Design the body of a small zoom camera. Origin on the optical axis, z up, light travelling toward +y.

- Bench: two rails, 8 wide, tops at z -19, M3 threads at x ±31, y ±28. Housing's inner width there: 70.
- Two lens groups slide between y -46 and 33, in a space 42 wide, from z -12 up.
- They run on two rods, 3 x 100, at x ±14, z -6. Lead screws at x ±14, z 4: 2 mm journals in 4 mm bushes in front, motors behind at y 53, with 6 mm pilots and two M2 on 15 mm. The 6 mm nuts go in from behind.
- Front barrel: M20 x 1, 6.5 long, shoulder at y -53.
- A 6 mm lens sits behind the groups; a 10 mm prism at y 42 turns light up.
- Lid board: underside z 14, M2.5 at 40 x 99.
- Balance weights: M3 at x ±29.5, y ±12.

Lens forces: 1.2 N. 500 yearly.

Rods, screws and lenses must all be parallel, so I cut everything into one block of 6061-T6 and anodise it black against stray light. The loads are trivial.

The block is 48 × 106 mm and works as a trough. Its bay is 42 mm wide with 4.5 mm corners for the cutter, and leaves side walls of 3 mm and a floor of 7. The front wall is 7 mm thick, enough for the barrel's 6.5 mm thread. The rear wall is 20 mm and holds both the small lens and the prism.

The rod holes are drilled through both end walls in one pass, so they line up by themselves. The screw holes behind are 6.1 mm, wide enough for the nuts to follow their screws in.

The prism drops into a square nest of 10.1 mm, whose walls set its angle; drilled corners make room for its edges.

A 5 mm flange, 69 mm wide, reaches out to the bench's rails and also carries the weights. Four 1 mm pads hold the board off the rim.

The part in CadQuery (millimetres):

```python
"""Zoom frame. A trough for two guide rods and two lead screws. Behind it a mirror turns the light up to the sensor."""

import math
import cadquery as cq

GLUE = 0.1
PITCH = {2: 0.4, 2.5: 0.45, 3: 0.5, 4: 0.7, 5: 0.8, 6: 1, 8: 1.25, 12: 1.75}
CLEAR = {2: 2.2, 2.5: 2.7, 3: 3.4, 4: 4.5, 5: 5.5, 6: 6.6}
ZOOM_Z = 38
BENCH_TOP = 19
BLOCK = 24
CUBE = 10
NEST_RELIEF, NEST_RELIEFS = 3.2, (9, 9)  # holes in the corners of a cube's square nest
ZOOM_FRAME, ZOOM_FOOT, ZOOM_RIM, ZOOM_LID, LID_SCREWS = (48, 106), BENCH_TOP - ZOOM_Z, 13, 14, (40, 99)
ZOOM_FLANGE, ZOOM_FLANGE_T, ZOOM_SCREWS = (69, 66), 5, (62, 56)
ZOOM_BAY = (-46, 33)
ZOOM_BAY_W = 42
ZOOM_FLOOR = -12
SENSOR_Y = 42
BARREL_THREAD = 20
GUIDE_X = 14
ROD_Z = -6
ROD_D = 3
LEAD_SCREW_Z = 4
LEAD_NUT = (6, 10)
TIP_BUSH = (4, 4)
STEPPER_SCREW_R = 7.5
STEPPER_TURN = 45
EXTENDER = (6, 2.5)
WEIGHT_X = 29.5
WEIGHT_Y = 0
WEIGHT_HOLES = [(0, -12), (0, 12)]
UP = (True, True, False)


def circle_of(r, count, start=0):
    turns = [math.radians(start + 360 * k / count) for k in range(count)]
    return [(r * math.cos(a), r * math.sin(a)) for a in turns]


def corners(width, height):
    return [(x * width / 2, y * height / 2) for x in (-1, 1) for y in (-1, 1)]


def at_z(z):
    """A level face that looks up; its x is the piece's."""
    return cq.Plane((0, 0, z), (1, 0, 0), (0, 0, 1))


def at_y(y, way=1):
    """A face that looks along y; its y is the piece's z."""
    return cq.Plane((0, y, 0), (-way, 0, 0), (0, way, 0))


def drill(face, points, d, depth):
    return cq.Workplane(face).pushPoints(points).circle(d / 2).extrude(-depth)


def tap(face, points, d, depth):
    """Blind threads, with the core hole three pitches deeper."""
    return drill(face, points, d, depth).union(drill(face, points, d - PITCH[d], depth + 3 * PITCH[d]))


def cube_nest(x, y):
    """A square well whose walls set a cube's or a prism's angle."""
    return (
        cq.Workplane("XY", origin=(x, y, -CUBE / 2))
        .rect(CUBE + GLUE, CUBE + GLUE)
        .extrude(BLOCK)
        .pushPoints(corners(*NEST_RELIEFS))
        .circle(NEST_RELIEF / 2)
        .extrude(BLOCK)
    )


STEPPER_SCREWS = [
    (side * (GUIDE_X + x), LEAD_SCREW_Z + z)
    for side in (1, -1)
    for x, z in circle_of(STEPPER_SCREW_R, 2, -STEPPER_TURN)
]
WEIGHT_SCREWS = [(x, WEIGHT_Y + y) for x in (-WEIGHT_X, WEIGHT_X) for _, y in WEIGHT_HOLES]


def guides(z):
    return [(GUIDE_X, z), (-GUIDE_X, z)]


end, (fore, aft), flange = ZOOM_FRAME[1] / 2, ZOOM_BAY, at_z(ZOOM_FOOT + ZOOM_FLANGE_T)

# the foot, with its wings rounded outside and in the inner corners
inner_corners = cq.selectors.BoxSelector(
    (-ZOOM_FRAME[0] / 2 - 1, -ZOOM_FLANGE[1] / 2 - 1, ZOOM_FOOT),
    (ZOOM_FRAME[0] / 2 + 1, ZOOM_FLANGE[1] / 2 + 1, ZOOM_FOOT + ZOOM_FLANGE_T),
)
wings = (
    cq.Workplane("XY", origin=(0, 0, ZOOM_FOOT))
    .box(*ZOOM_FLANGE, ZOOM_FLANGE_T, centered=UP)
    .edges("|Z")
    .fillet(3)
)
foot = (
    cq.Workplane("XY", origin=(0, 0, ZOOM_FOOT))
    .box(*ZOOM_FRAME, ZOOM_FLANGE_T, centered=UP)
    .union(wings)
    .edges("|Z")
    .edges(inner_corners)
    .fillet(6.5)
)

bay = (
    cq.Workplane("XY", origin=(0, (fore + aft) / 2, ZOOM_FLOOR))
    .box(ZOOM_BAY_W, aft - fore, ZOOM_RIM - ZOOM_FLOOR, centered=UP)
    .edges("|Z")
    .fillet(4.5)
)

frame = (
    cq.Workplane("XY", origin=(0, 0, ZOOM_FOOT))
    .box(*ZOOM_FRAME, ZOOM_RIM - ZOOM_FOOT, centered=UP)
    .union(foot)
    .union(cq.Workplane(at_z(ZOOM_RIM)).pushPoints(corners(*LID_SCREWS)).circle(3).extrude(ZOOM_LID - ZOOM_RIM))
    .cut(bay)
    .cut(cube_nest(0, SENSOR_Y))
    .cut(drill(at_y(-end, -1), [(0, 0)], BARREL_THREAD, end + fore))
    .cut(drill(at_y(-end, -1), guides(LEAD_SCREW_Z), TIP_BUSH[0] + GLUE, end + fore))
    .cut(drill(at_y(end), guides(ROD_Z), ROD_D + GLUE, 2 * end))
    .cut(drill(at_y(end), guides(LEAD_SCREW_Z), LEAD_NUT[0] + GLUE, end - aft + 1))
    .cut(drill(at_y(end), [(0, 0)], EXTENDER[0] + GLUE, end - aft))
    .cut(tap(at_y(end), STEPPER_SCREWS, 2, 5))
    .cut(tap(at_z(ZOOM_LID), corners(*LID_SCREWS), 2.5, 5.5))
    .cut(drill(flange, corners(*ZOOM_SCREWS), CLEAR[3], ZOOM_FLANGE_T))
    .cut(drill(flange, WEIGHT_SCREWS, 3, ZOOM_FLANGE_T))
)

result = frame
```
